- One of four spokes that hold a plastic duct round a thruster's propeller.
- Distances are from the shaft's axis, outward. The pod has a 5 H8 socket with its floor at 15.3 mm and its mouth at 20.3 mm. Below the floor is an M4 thread, 7.1 mm deep.
- The duct's wall runs from 53.6 to 59.5 mm at this spot, with a 5.1 mm hole. An M3 x 6 screw with a 7 x 0.5 washer closes the hole from outside, in an 8 mm recess.
- The spoke goes in last, from outside, through the duct.
- Load: 12 N along the shaft, at the middle of the duct's wall, coming and going with the throttle.
- It stands in the water flow just ahead of the propeller, in sea water.
- 2,000 a year.

The 12 N acts 36 mm out from the socket's mouth, a moment of about 440 N mm. A full 5 mm rod sees 36 MPa. The 3 mm neck of an M4 stud would see about 167 MPa, too much for a load that repeats. So the full rod has to stand in the socket, and the stud only pulls it down.

It is turned from 5 mm bright 316 rod, which resists sea water and needs little cutting. The foot is 4.98 mm over 5 mm of length, a close fit in the socket. Its shoulder seats on the floor. The stud is 6 mm long, so it can't bottom in its thread.

From shoulder to outer end is 44.2 mm, which brings the end level with the recess's floor. That end is tapped M3 for 7 mm. Nothing on the rod is thicker than 5 mm, so it passes through the duct, and a slot 1 mm wide across the end lets a screwdriver turn it in.

CAD program (build123d, mm):

```python
"""Strut. z = 0 is the shoulder that seats on the socket's floor."""

import math
from build123d import *

BREAK = 0.3  # broken edges
LEAD_IN = 0.5  # length of the taper from the foot to the full rod
PITCH = {3: 0.5, 4: 0.7, 6: 1.0}  # ISO coarse threads
POINT = 140  # drills' point angle
RECESS_R = 59.5
STRUT_D = 5
STRUT_SEAT_R = 20.3
SOCKET_L, SOCKET_PLAY = 5, 0.02  # the full rod stands in a close socket, which takes the bending off its stud
SOCKET_FLOOR_R = STRUT_SEAT_R - SOCKET_L
STRUT_L = RECESS_R - SOCKET_FLOOR_R
STUD_M, STUD_L, STUD_NECK_D, STUD_NECK_L = 4, 6, 3, 1.2
DUCT_SCREW_M = 3
STRUT_THREAD = 7
STRUT_SLOT_W, STRUT_SLOT_L = 1, 0.8  # for a screwdriver
TOP = (Align.CENTER, Align.CENTER, Align.MAX)


def drilled_depth(m, thread):
    return thread + 2 * PITCH[m]


def tapped_hole(m, thread):
    """A blind tapped hole, from z = 0 downward."""
    core, depth = (m - PITCH[m]) / 2, drilled_depth(m, thread)
    with BuildPart(mode=Mode.PRIVATE) as hole:
        with BuildSketch(Plane.XZ):
            Polygon((0, 0), (0, -depth - core / math.tan(math.radians(POINT / 2))), (core, -depth), (core, -thread), (m / 2, -thread), (m / 2, 0), align=None)
        revolve(axis=Axis.Z)
    return hole.part


rod, foot, crest, neck = STRUT_D / 2, (STRUT_D - SOCKET_PLAY) / 2, STUD_M / 2, STUD_NECK_D / 2
with BuildPart() as strut:
    with BuildSketch(Plane.XZ):
        Polygon((0, -STUD_L), (neck, -STUD_L), (crest, crest - neck - STUD_L), (crest, -STUD_NECK_L), (neck, -STUD_NECK_L), (neck, 0), (foot, 0),
                (foot, SOCKET_L), (rod, SOCKET_L + LEAD_IN), (rod, STRUT_L - BREAK), (rod - BREAK, STRUT_L), (0, STRUT_L), align=None)
    revolve(axis=Axis.Z)
    with Locations((0, 0, STRUT_L)):
        add(tapped_hole(DUCT_SCREW_M, STRUT_THREAD), mode=Mode.SUBTRACT)
        Box(2 * STRUT_D, STRUT_SLOT_W, STRUT_SLOT_L, align=TOP, mode=Mode.SUBTRACT)

result = strut.part
```
